The electronics of a vacuum pump, 1,500 a year, need a closed box that sheds their heat and comes off the pump in one piece. It sits on a flat face; from the box's middle there, x along and y up, four M4 threads lie at x ±48, y -12 and -48, and a motor feedthrough of 40 × 28 mm at (5, -33.5) takes a plug that stands out 19 mm. The pump's round housing, 107 mm in radius about an axis 92 mm behind the face at x = 5, bulges towards the box from y = 9 to 28 and narrows to 98 mm at 67. Inside go a 108 × 106 mm circuit board on four M3 screws (94 × 64), its corners cut off by 18 mm and its sides notched at the upper two M4 screws, and a braided motor cable; a connector panel of 53 × 134 mm closes one end.

Heat and the housing's bulge shape this box. It is milled from solid aluminium 6061-T6 and anodised, 130 × 134 × 53 mm, with an open side for a lid.

The floor is 20 mm thick, so the back can be hollowed to a radius of 108 mm round the housing's widest part, 1 mm clear. At its deepest the hollow takes 108 − 92 = 16 mm and leaves 4 mm. The board screws down over this floor, which takes up its heat.

Lower down, where no housing bulges in, a sump of 80 × 54 mm goes to 8 mm from the back. It makes room for the plug and a loop of cable, long enough to plug in before the box is set down. The window for the feedthrough is 46 × 34 mm and chamfered on both sides, so the cable slides without chafing.

The four M4 screws pass through the whole box, with seats in the floor for pillars. The open end has a mouth of 40 × 110 mm for the connectors. The pockets' upright corners are rounded for the cutter.

The part in CadQuery (millimetres):

```python
"""Drive case."""

import math
import cadquery as cq

PITCH = {2.5: 0.45, 3: 0.5, 4: 0.7, 6: 1, 8: 1.25}
CLEARANCE = {2.5: 2.9, 3: 3.4, 4: 4.5, 6: 6.6}
LID_TAP = (3, 9)
BOARD_TAP = (3, 6.5)
PANEL_TAP = (2.5, 7)
FOOT_D = 184
PORT_Z = 35.5
DRIVE_W = 53
DRIVE_L = 140
DRIVE_H = 134
DRIVE_Z = 69
PANEL_T = 10
PANEL_INSET = 4
SCALLOP, SCALLOP_R = [(108, 71), (108, 104), (100, 136)], 7  # radius at a height: the hollow that hugs the housing
INLET_AT = (6.5, -40)
LAMP_AT = (20.5, 32.5)
LAMP_ROOM = (8, 3)  # in the case, for the lamp's solder joints
ROOM, ROOM_CORNER, ROOM_R, CORNER_R, FLOOR_H, SUMP, SUMP_Y, SUMP_H = (118, 114), 12, 9, 7, 20, (80, 54), -29, 8
LID = (124, 120)
LID_T = 1.9
LID_SCREWS = (113, 109)
MOUTH = (40, 110)
MOUTH_DEPTH = 10
FEED_WINDOW = (46, 34)
CASE_SCREWS, CASE_SCREWS_Y, PILLAR_D, PILLAR_L = (96, 36), -30, 8, 35  # long screws through lid and pillars hold the closed drive on the base
BOARD_SCREWS = (94, 64)
PILLAR_Z = DRIVE_W - LID_T - PILLAR_L
WINDOW_EDGE, INLET_ROOM = 1, (12, 4)  # chamfers where the motor harness slides; room for the supply leads to bend
P_CLIP_SCREW = 10.5
P_CLIP_AT = (-35, -32)
P_CLIP_THREAD = 4


def polar(radius, angle):
    return radius * math.cos(math.radians(angle)), radius * math.sin(math.radians(angle))


def at(z):
    return cq.Plane(origin=(0, 0, z))


def corners(size):
    return [(x * size[0] / 2, y * size[1] / 2) for x in (-1, 1) for y in (-1, 1)]


def rounded(size, radius):
    return cq.Sketch().rect(*size).vertices().fillet(radius)


def drilled(d, depth, thread, thread_depth, tip=140):
    """A hole down from z = 0 that ends in the drill's point, and its thread."""
    point = d / 2 * math.tan(math.radians(90 - tip / 2))
    return (
        cq.Workplane("XZ")
        .polyline([
            (0, 0),
            (0, -depth - point),
            (d / 2, -depth),
            (d / 2, -thread_depth),
            (thread / 2, -thread_depth),
            (thread / 2, 0),
        ])
        .close()
        .revolve(360, (0, 0, 0), (0, 1, 0))
    )


def tapped(size, depth):
    return drilled(size - PITCH[size], depth + 3 * PITCH[size], size, depth)


PANEL_SPOTS = corners((DRIVE_W - 2 * PANEL_INSET, DRIVE_H - 2 * PANEL_INSET))
CASE_SPOTS = [(x, y + CASE_SCREWS_Y) for x, y in corners(CASE_SCREWS)]
P_CLIP_SPOT = (P_CLIP_AT[0] + P_CLIP_SCREW, P_CLIP_AT[1])
FEED = (PANEL_T / 2, PORT_Z - DRIVE_Z)
PUMP_AXIS = cq.Plane(origin=(PANEL_T / 2, -DRIVE_Z, -FOOT_D / 2), xDir=(0, 0, -1), normal=(1, 0, 0))
CASE_END = cq.Plane(origin=((DRIVE_L - PANEL_T) / 2, 0, DRIVE_W / 2), xDir=(0, 0, -1), normal=(1, 0, 0))

INLET_PINS = [polar(3.5, 90 + 120 * i) for i in range(3)]

case = cq.Workplane("XY").box(DRIVE_L - PANEL_T, DRIVE_H, DRIVE_W, centered=(True, True, False))

# hollow for the housing
hollow = (
    cq.Sketch()
    .polygon([(0, SCALLOP[0][1]), *SCALLOP, (0, SCALLOP[-1][1]), (0, SCALLOP[0][1])])
    .vertices(">X")
    .fillet(SCALLOP_R)
)
case = case.cut(cq.Workplane(PUMP_AXIS).placeSketch(hollow).revolve(360, (0, 0, 0), (0, 1, 0)))

# lid seat, room and sump
case = case.cut(cq.Workplane(at(DRIVE_W)).placeSketch(rounded(LID, CORNER_R)).extrude(-LID_T))
room = (
    cq.Workplane(at(FLOOR_H))
    .rect(*ROOM)
    .extrude(DRIVE_W)
    .edges("|Z")
    .chamfer(ROOM_CORNER)
    .edges("|Z")
    .fillet(ROOM_R)
)
case = case.cut(room)
case = case.cut(
    cq.Workplane("XY", origin=(0, SUMP_Y, SUMP_H)).placeSketch(rounded(SUMP, ROOM_R)).extrude(FLOOR_H)
)

# feed window, chamfered at both ends
case = case.cut(
    cq.Workplane("XY", origin=(*FEED, 0)).placeSketch(rounded(FEED_WINDOW, ROOM_R)).extrude(SUMP_H)
)
window_box = cq.selectors.BoxSelector(
    (FEED[0] - FEED_WINDOW[0] / 2 - 1, FEED[1] - FEED_WINDOW[1] / 2 - 1, -1),
    (FEED[0] + FEED_WINDOW[0] / 2 + 1, FEED[1] + FEED_WINDOW[1] / 2 + 1, SUMP_H + 1),
    boundingbox=True,
)
case = case.edges(window_box).edges("not |Z").chamfer(WINDOW_EDGE)

# P-clip screw
case = case.cut(
    cq.Workplane("XY", origin=(*P_CLIP_SPOT, SUMP_H)).circle(P_CLIP_THREAD / 2).extrude(-SUMP_H)
)

# mouth, with room for the inlet and the lamp
case = case.cut(cq.Workplane(CASE_END).placeSketch(rounded(MOUTH, CORNER_R)).extrude(-MOUTH_DEPTH))
case = case.cut(
    cq.Workplane(CASE_END)
    .workplane(offset=-MOUTH_DEPTH)
    .center(INLET_AT[0] + INLET_PINS[0][0], INLET_AT[1] + INLET_PINS[0][1])
    .circle(INLET_ROOM[0] / 2)
    .extrude(-INLET_ROOM[1])
) if False else case.cut(
    cq.Workplane(CASE_END)
    .workplane(offset=-MOUTH_DEPTH)
    .moveTo(INLET_AT[0] + INLET_PINS[0][0], INLET_AT[1] + INLET_PINS[0][1])
    .circle(INLET_ROOM[0] / 2)
    .extrude(-INLET_ROOM[1])
)
case = case.cut(
    cq.Workplane(CASE_END).moveTo(*LAMP_AT).circle(LAMP_ROOM[0] / 2).extrude(-LAMP_ROOM[1])
)

# screws
case = (
    case.copyWorkplane(cq.Workplane(at(FLOOR_H)))
    .pushPoints(CASE_SPOTS)
    .cboreHole(CLEARANCE[4], PILLAR_D + 0.2, FLOOR_H - PILLAR_Z)
)
for face, spots, tap in (
    (at(DRIVE_W - LID_T), corners(LID_SCREWS), LID_TAP),
    (at(FLOOR_H), corners(BOARD_SCREWS), BOARD_TAP),
    (CASE_END, PANEL_SPOTS, PANEL_TAP),
):
    hole = tapped(*tap).val()
    case = case.cut(cq.Workplane(face).pushPoints(spots).eachpoint(lambda loc: hole.moved(loc), True))

result = case
```
